Please design the closing plate of a belt clamp on a linear axis. Two belt ends, 12 mm wide, lie end to end in a toothed bed, and the plate keeps them from climbing out.

Datum: the belt's middle height, midway between the two screws. The bed runs from x = -15.5 to 21.5 and is 15 mm high, with a narrow rim above and below the belt. A lug, 19 mm wide about x = 0, reaches down to 14.4 below the datum. Two M3 cap screws pass through it at x = ±4.5, 9.2 below the datum, and they are the only fixing. The belt's back stands 0.1 mm proud of rims and lug.

Under full pull the teeth push outward with an estimated 120 N, taken at the belt's middle. Quantity: 6,000 a year.

The screws sit on one side of the belt only, so the plate works as a cantilever. 120 N at 9.2 mm from the screws is 1,104 N mm.

The weakest section is the lug at the screw holes: 19 - 2 × 3.4 = 12.2 mm wide. At 2.5 mm thick it sees 1,104 / (12.2 × 2.5² / 6) = 87 MPa. At 1.5 mm it would see 241 MPa, beyond the yield of 304 at a little over 200 MPa.

Stainless 304 is stiff and needs no coating. A flat shape with two holes is pierced and blanked from strip, then tumbled.

The outline follows the bed and its lug, with 1.3 mm corners, so the plate covers the whole belt and rests on both rims. The 3.4 mm holes give the M3 screws 0.4 mm of play.

The model, in FreeCAD:

```python
"""Clamp plate. x runs along the belt and y is up; the brief's datum, the belt's middle height midway between the screws, lies at x = 0, y = 45.8."""

import FreeCAD as App
import Part
from FreeCAD import Vector

belt_pitch = 3
belt_z = 45.8
stem_x = (-12, 18)
clamp_x = sum(stem_x) / 2
clamp_teeth = 12
clamp_h = 15
clamp_plate_t = 2.5
lug_x, lug_z, clamp_screw_x, clamp_screw_z = 9.5, 31.4, 4.5, 36.6
clamp_screws = [(x, clamp_screw_z) for x in (-clamp_screw_x, clamp_screw_x)]

clamp_half = clamp_teeth * belt_pitch / 2 + 0.5
clamp_outline = [(-lug_x, lug_z), (lug_x, lug_z), (lug_x, belt_z - clamp_h / 2), *((clamp_x + sx * clamp_half, belt_z + sz * clamp_h / 2) for sx, sz in ((1, -1), (1, 1), (-1, 1), (-1, -1))),
                 (-lug_x, belt_z - clamp_h / 2)]
clamp_corner, clamp_hole = 1.3, 3.4

points = [Vector(x, y, 0) for x, y in clamp_outline]
plate = Part.Face(Part.makePolygon(points + points[:1])).extrude(Vector(0, 0, clamp_plate_t))
corners = [e for e in plate.Edges if e.BoundBox.ZLength > clamp_plate_t / 2]
plate = plate.makeFillet(clamp_corner, corners)

for x, y in clamp_screws:
    plate = plate.cut(Part.makeCylinder(clamp_hole / 2, clamp_plate_t + 2, Vector(x, y, -1)))

result = plate
Part.show(result)
```
